Please design the shaft of a 50 W motor that turns at up to 4500 rpm. Datum is the mounting face; z runs into the motor.

The customer's pulley or coupling takes an 8 h6 end, from z -24, with an M3 thread in its centre hole. A lip seal for 8 mm runs between z -2.3 and 4.7. The front bearing, 8 mm bore, sits at z 5.7 to 12.7, goes on from the output end and must hold the shaft both ways; a 0.8 mm circlip for 8 mm shafts is available. The rotor pack, 10 mm bore, sits at z 15.9 to 27.8. The rear bearing, 6 mm bore, starts at z 38 and is 6 wide. An encoder hub, 4.5 mm bore, stops at z 48 and ends at 54.7; its M3 set screw presses at z 50.8.

Loads: 76 N across at z -20, 39 N along, 0.49 N m. We build 20,000 a year.

Between the bearings' middles are 31.8 mm, and the belt pulls 29.2 mm ahead of the front one. The highest stress is at that bearing, in the circlip groove, 7.6 mm across, and about equally in the relief at its rear end: 76 N x 25.7 mm / 43 mm³ = 45 MPa. C45 carries that with its notch.

The blank is cold-formed from wire, which saves chips at this volume, then turned, and ground on four seats. Diameters fall both ways from an 11.5 mm collar, which stops the front bearing on one side and the rotor pack on the other. The output end is 7.995 mm and the front journal 8.006 mm, so the bearing goes on with little force until it reaches its seat.

The pack is pressed on a knurl of 10.06 mm. Reliefs at three shoulders let the wheel run out and the neighbours sit square. The 4.49 mm tail has a flat for the set screw, so its burr cannot lock the hub on.

The part in CadQuery (millimetres):

```python
"""Shaft."""

from math import radians, tan
import cadquery as cq

LEAD_IN = 0.3
HUB_END = 14.9
TAP_DRILL = {2.5: 2.05, 3: 2.5}
POINT = 140
FRONT_BEARING, FRONT_Z = (8, 22, 7, 12.5), 5.7
REAR_BEARING, REAR_Z = (6, 19, 6, 10.2), 38
FRONT_END, REAR_END = FRONT_Z + FRONT_BEARING[2], REAR_Z + REAR_BEARING[2]
SHAFT_GROOVE_D, SHAFT_GROOVE_W = 7.6, 0.9
SHAFT_D, SHAFT_OUT, SHAFT_CHAMFER = 7.995, 24, 0.5
CENTRE_D, CENTRE_DRILL, CENTRE_THREAD = 5, 9, 7
FRONT_JOURNAL, COLLAR_D, CORE_SEAT, WAIST_D, REAR_JOURNAL = 8.006, 11.5, 10.06, 9, 6.006
NECK_D, TAIL_D, TAIL_Z, SHAFT_END = 5.9, 4.49, 48, 54.4
TAIL_FLAT, TAIL_FLAT_W = 1.9, 3  # for the set screw of the disc's hub
SHAFT_GROOVES = [(FRONT_Z - SHAFT_GROOVE_W, SHAFT_GROOVE_D), (FRONT_END - SHAFT_GROOVE_W, 7.7),
                 (REAR_Z, 5.7), (TAIL_Z, 4.2)]  # circlip groove and three grinding reliefs: start, floor
PLATE_T = 1
SHEET, SHEETS, STACK_Z = 0.35, 34, HUB_END + PLATE_T  # rotor pack: thickness of a sheet, count, start
STACK = SHEET * SHEETS
STACK_END = STACK_Z + STACK
SET_SCREW_Z = 50.8


def profile(*points):
    """A half section (r, z) to revolve about z."""
    return cq.Workplane("XZ").polyline(points).close()


def drill_point(d):
    return d / 2 / tan(radians(POINT / 2))


def blind_hole(size, core, drilled, finished):
    """A blind hole that is drilled, then tapped or reamed, from z = 0 down."""
    return profile((0, 0), (size / 2, 0), (size / 2, -finished), (core / 2, -finished), (core / 2, -drilled),
                   (0, -drilled - drill_point(core))).revolve(360, (0, 0, 0), (0, 1, 0))


def blind_thread(size, drilled, tapped):
    return blind_hole(size, TAP_DRILL[size], drilled, tapped)


def shaft_outline(stock=0):
    """(r, z) from the output end to the encoder end, without grooves; stock is left on what is ground."""
    out, front, rear, tail = (d / 2 + stock for d in (SHAFT_D, FRONT_JOURNAL, REAR_JOURNAL, TAIL_D))
    groove, neck = SHAFT_GROOVES[0][0], NECK_D / 2
    return [(SHAFT_D / 2 - SHAFT_CHAMFER, -SHAFT_OUT), (out, SHAFT_CHAMFER + stock - SHAFT_OUT), (out, groove),
            (front, FRONT_Z), (front, FRONT_END),
            (COLLAR_D / 2, FRONT_END), (COLLAR_D / 2, STACK_Z), (CORE_SEAT / 2, STACK_Z), (CORE_SEAT / 2, STACK_END + 0.5),
            (WAIST_D / 2, STACK_END + 2), (WAIST_D / 2, REAR_Z), (rear, REAR_Z), (rear, REAR_END), (neck, REAR_END + LEAD_IN),
            (neck, TAIL_Z - 0.1), (neck - 0.1, TAIL_Z), (tail, TAIL_Z), (tail, SHAFT_END - LEAD_IN - stock),
            (TAIL_D / 2 - LEAD_IN, SHAFT_END)]


shaft = profile((0, CENTRE_D / 2 / tan(radians(30)) - SHAFT_OUT), (CENTRE_D / 2, -SHAFT_OUT), *shaft_outline(),
                (0, SHAFT_END)).revolve(360, (0, 0, 0), (0, 1, 0))
for z, floor in SHAFT_GROOVES:
    shaft = shaft.cut(
        profile((floor / 2, z), (COLLAR_D, z), (COLLAR_D, z + SHAFT_GROOVE_W), (floor / 2, z + SHAFT_GROOVE_W))
        .revolve(360, (0, 0, 0), (0, 1, 0)))
tapped = blind_thread(3, CENTRE_DRILL, CENTRE_THREAD)  # the centre hole's M3 thread
shaft = shaft.cut(tapped.rotate((0, 0, 0), (1, 0, 0), 180).translate((0, 0, -SHAFT_OUT)))
shaft = shaft.cut(
    cq.Workplane("XY").box(1, TAIL_D, TAIL_FLAT_W, centered=(False, True, True))
    .translate((TAIL_FLAT, 0, SET_SCREW_Z)))

result = shaft
```
